An indoor robot carries its screen on a pole, and this is the pole's lower length, 500 mm between its end stops. Measured from its foot, a clamp bored 31.85 mm grips the first 80 mm and another grips the last 42 mm; in each, an M4 screw from the same side must enter the tube 25 mm from its end, to set the screen square to the wheels. Four leads run inside with their slack coiled 23 mm across. The worst load is a sideways 60 N, 1,166 mm above the foot. One goes in each robot, 100 a year.

The clamps call for a 31.75 mm tube, which is a stock size. The worst bending is at the lower clamp's mouth, 80 mm up: 60 N x 1.086 m = 65 N m.

With a 2 mm wall the section modulus is 1,309 mm³, so the stress is 50 MPa, about a fifth of what 6061-T6 yields at. The bore is 27.75 mm, which leaves more than 2 mm round the coiled leads. The tube weighs 0.25 kg; in steel it would be nearly three times that, for strength that this load doesn't ask.

It is sawn to length, drilled and deburred. The two 4.1 mm holes go through one wall only, 25 mm from each end and in line. Both lie inside the clamps, away from the most stressed section.

CAD program (CadQuery, mm):

```python
"""Lower tube."""

import cadquery as cq

TUBE_D = 31.75
TUBE_WALL = 2
LOWER_TUBE_L = 500
CLOCK_Z, CLOCK_HOLE_D = 25, 4.1  # a screw's tip enters each end of each tube here: it sets the head square to the wheels

length = LOWER_TUBE_L

pole = cq.Workplane("XY").circle(TUBE_D / 2).circle(TUBE_D / 2 - TUBE_WALL).extrude(length)
holes = (
    cq.Workplane("YZ")
    .pushPoints([(0, z) for z in (CLOCK_Z, length - CLOCK_Z)])
    .circle(CLOCK_HOLE_D / 2)
    .extrude(-TUBE_D)
)

result = pole.cut(holes)
```
